The plywood upright between a bar and its left-hand cupboard needs a front edge that also receives the cupboard door's lock bolt.

Heights are from the deck, depths from the cabinet's front. The upright is 18 mm thick and starts 22 mm back, with a central groove 6 mm wide and 6.5 deep. Deck and top are 384 mm apart. The bar's flap closes beside one face and the cupboard door beside the other, each with a 2 mm gap.

The bolt is 24 mm high and 5 thick, centred 206 mm up and 11 mm back. It leaves the door's edge by 8 mm. Someone may pull the locked door with 100 N. The edge is in full view and gets touched daily, next to teak furniture. Quantity: 200 a year.

A bolt working against plywood edges would crush and expose the plies, so this is solid teak with the grain upright. It is moulded from strip to 22 x 18 mm plus a tongue, 28 mm deep in all, and cut to 384. A tongue 6 mm long and 5.9 thick locates it in the panel's groove while the glue sets.

The bolt crosses the 2 mm gap and enters 6 mm. I make the slot 8 deep, so the bolt never bottoms, and 28 x 7 mm, which leaves 2 mm above and below the bolt and 1 mm in front and behind for hanging the door. Corners are 2 mm radius for the router. The bolt's square corners meet them first, so the door can hang 1.7 mm high or low if it is true front to back, but only 1 mm if it is also 0.7 mm out that way.

In front of the slot stand 7.5 mm of teak. With the pull centred 5 mm from the slot's floor, that wall sees 100 x 5 / (24 x 7.5² / 6) = 2.2 MPa, before counting the support at the slot's ends. Behind the floor, 10 mm remains toward the bar.

CAD program (FreeCAD, mm):

```python
"""Left partition lipping.

It lies along x, with its top end at -x and the cupboard's side at -z.
The origin is on its front, at half height (192 mm above the deck); y runs back.
The edges are eased by sanding, which isn't drawn.
"""

import FreeCAD as App
import Part
from FreeCAD import Vector

PANEL = 22
THIN_PANEL = 18
UPPER_H = 384
GROOVE = 8
UPRIGHT_LIPPING = 22
EDGE_TONGUE = 6
FIT = 0.1
LOCK_OFFSET = 14
BOLT_W = 24
BOLT_T = 5
STRIKE = GROOVE


def strike(bolt_w, bolt_t, depth=STRIKE):
    length, width = bolt_w + 4, bolt_t + 2
    box = Part.makeBox(length, width, depth, Vector(-length / 2, -width / 2, 0))
    upright = [e for e in box.Edges if abs(e.tangentAt(e.FirstParameter).z) > 0.9]
    return box.makeFillet(2, upright)


def lipping(width, thickness, length):
    strip = Part.makeBox(length, width, thickness, Vector(-length / 2, 0, -thickness / 2))
    tongue_t = EDGE_TONGUE - FIT
    tongue = Part.makeBox(
        length, width + EDGE_TONGUE, tongue_t, Vector(-length / 2, 0, -tongue_t / 2)
    )
    return strip.fuse(tongue).removeSplitter()


result = lipping(UPRIGHT_LIPPING, THIN_PANEL, UPPER_H).cut(
    strike(BOLT_W, BOLT_T).translated(Vector(-LOCK_OFFSET, PANEL / 2, -THIN_PANEL / 2))
)
Part.show(result)
```
